- Returns cold R404A gas from the suction accumulator to the compressor of a chiller; 500 a year.
- All positions in mm from the cabinet's centre on the floor: x right, y rear, z up.
- Accumulator outlet: socket facing up, mouth at (-175,270,370). Fixed.
- Compressor inlet: socket facing up, mouth at (40,130,517). The compressor stands on rubber and rocks at each start and stop.
- Both sockets: bore 22.3, 10 deep.
- Room, including 9 mm of foam round the line: shelf underside at z 653; compressor top at z 497; cables from y 295 at the rear; a hot gas pipe from x 243 on the right; a lagged pipe, 40 across, at (-175,210), up to z 490.
- Gas down to -30 °C; up to 16 bar at standstill.

The compressor rocks while the accumulator stands still, so the pipe between them has to act as a spring. The sockets are only 257 mm apart in plan. Instead of crossing directly, the line runs 355 mm to the right, 140 mm forward and 140 mm back to the left before it drops into the compressor. This loop bends and twists a little at each start, which spares the two brazed joints.

The loop lies level at z = 595. With its foam it reaches z = 615, so it stays 38 mm under the shelf and well above the compressor.

The tube is 22.2 x 1.5 mm copper, made on the bender and brazed at both ends. At 16 bar the wall stress is 1.6 x 19.2 / (2 x 1.5) = 10 MPa. Its four bends have a radius of 45 mm, two diameters, and every straight is at least 43 mm long. It takes about 0.88 m of tube.

The part in build123d (millimetres):

```python
"""Intake line."""

from build123d import *

Z_BASE = 110
COMPRESSOR = (40, 170)
COMPRESSOR_H = 365
MOUNT_H = 22
ACCUMULATOR = (-175, 240)
ACCUMULATOR_H = 260
ACCUMULATOR_PORT = 30
VAPOUR_D = 22.2
VAPOUR_WALL = 1.5
LAP = 10
Y = Vector(0, 1, 0)
Z = Vector(0, 0, 1)
BOTH = (-1, 1)
Z_COMPRESSOR = Z_BASE + MOUNT_H
INTAKE = Vector(0, -40, COMPRESSOR_H + 20)
INTAKE_PORT = Vector(*COMPRESSOR, Z_COMPRESSOR) + INTAKE - Z * LAP
TRAP_IN, TRAP_OUT = [Vector(*ACCUMULATOR, Z_BASE + ACCUMULATOR_H - LAP) + Y * s * ACCUMULATOR_PORT for s in BOTH]
INTAKE_LINE = ([TRAP_OUT, *[(x, y, 595) for x, y in ((TRAP_OUT.X, TRAP_OUT.Y), (180, TRAP_OUT.Y), (180, INTAKE_PORT.Y), (INTAKE_PORT.X, INTAKE_PORT.Y))], INTAKE_PORT],
               VAPOUR_D, VAPOUR_WALL, 45)  # its loop takes up the compressor's rocking


def route(points, radius):
    with BuildLine() as line:
        FilletPolyline(*points, radius=radius) if len(points) > 2 else Line(*points)
    return line.wire()


def pipe(points, d, wall, radius):
    """A tube through corner points; without a wall, a rod."""
    path = route(points, radius)
    with BuildPart() as part:
        with BuildSketch(Plane(path @ 0, z_dir=path % 0)):
            Circle(d / 2)
            if wall:
                Circle(d / 2 - wall, mode=Mode.SUBTRACT)
        sweep(path=path)
    return part.part


result = pipe(*INTAKE_LINE)
```
